- Recesses a charging socket beside the rider's knee, in the cockpit wall of a small electric vehicle.
- Datum: the centre of a 73 mm hole in the wall, on its cockpit face. The wall is a 2 mm plastic sheet.
- A steel post stands behind the sheet, with its centreline 85 mm rearward. It has pilot holes for 4.2 mm tapping screws, 25 mm above and below the datum.
- The socket is an XLR D-size unit: 24 mm hole, 26 × 31 × 2.5 mm flange, 2.9 mm screws at (−9.5, 12) and (9.5, −12), body 24 mm deep.
- The socket's face must lie at least 5 mm below the wall. Fingers must reach round the plug.
- At least 60 mm is free behind the wall.
- Pull on the plug: 20 N.
- One a year.

A thin sheet shouldn't take the pull of a plug, so the pocket reaches back to the steel post with a tab of its own.

It is printed in ABS, since one piece doesn't pay for a tool. It lies on its 6 mm flange, so the layers run in the tab's plane. A 20 N pull, 85 mm from the screws, makes 1.7 N·m. Across the 66 mm tab, less its two holes, that is 5 MPa, and printed ABS bears about 30 MPa in that plane.

Stiffness sets the tab's thickness. A 3 mm tab would bear the pull, at 20 MPa, but it is too limp. With the cup taken as rigid and 2,000 MPa for ABS's stiffness, the pull lifts the socket by 20 × (85³ − 36³) / (3 × 2,000 × 66 × 3³ / 12) = 13 mm out of the wall. At 6 mm, that falls to an eighth, 1.6 mm. The tapping screws are 16 mm long: 8 mm for tab and wall, and 8 mm for the post.

The cup is 72 mm outside, which leaves 0.5 mm all round in the wall's hole, and 66 mm inside for fingers. Its seat is 15 mm below the flange's face, so the socket's face ends up 6.5 mm below the wall. The floor is 5 mm thick and has the 24 mm hole and two 2.3 mm pilots. Pushing the plug in presses the flange against the wall, which helps the tab.

The part in CadQuery (millimetres):

```python
"""Socket pocket."""

import cadquery as cq

FRONT_POST_Y = -345
CLEAR = 4.5
POCKET_AT, POCKET_D, POCKET_WALL, POCKET_FLOOR, POCKET_SCREWS = (-430, 600), 72, 3, 5, (-25, 25)  # POCKET_AT is the datum's place in the vehicle: y, which runs rearward, and height
POCKET_FLANGE = 6  # flange and tab; at 3, a pull on the plug would lift the socket by 13
SOCKET_DEPTH = 15  # from the flange's face
SOCKET_HOLE, SOCKET_SCREWS = 24, ((-9.5, 12), (9.5, -12))  # XLR, D size


def pocket(depth):
    """A cup that is let into the wall, with a tab to the steel post. Its z points into the cockpit, from the wall's face, and its x rearward."""
    post, floor = FRONT_POST_Y - POCKET_AT[0], POCKET_FLANGE - depth
    tab = (
        cq.Workplane("XY")
        .box(post + 9, 2 * POCKET_SCREWS[1] + 16, POCKET_FLANGE, centered=(False, True, False))
        .edges("|Z")
        .fillet(8)
    )
    return (
        cq.Workplane("XY")
        .circle(POCKET_D / 2 + 5)
        .extrude(POCKET_FLANGE)
        .union(tab)
        .union(cq.Workplane("XY").circle(POCKET_D / 2).extrude(floor - POCKET_FLOOR))
        .faces(">Z")
        .workplane(origin=(0, 0, 0))
        .pushPoints([(post, v) for v in POCKET_SCREWS])
        .hole(CLEAR)
        .faces(">Z")
        .workplane(origin=(0, 0, 0))
        .circle(POCKET_D / 2 - POCKET_WALL)
        .cutBlind(-depth)
    )


result = (
    pocket(SOCKET_DEPTH)
    .faces(">Z")
    .workplane(origin=(0, 0, 0))
    .hole(SOCKET_HOLE)
    .faces(">Z")
    .workplane(origin=(0, 0, 0))
    .pushPoints(SOCKET_SCREWS)
    .hole(2 * 1.15)
)
```
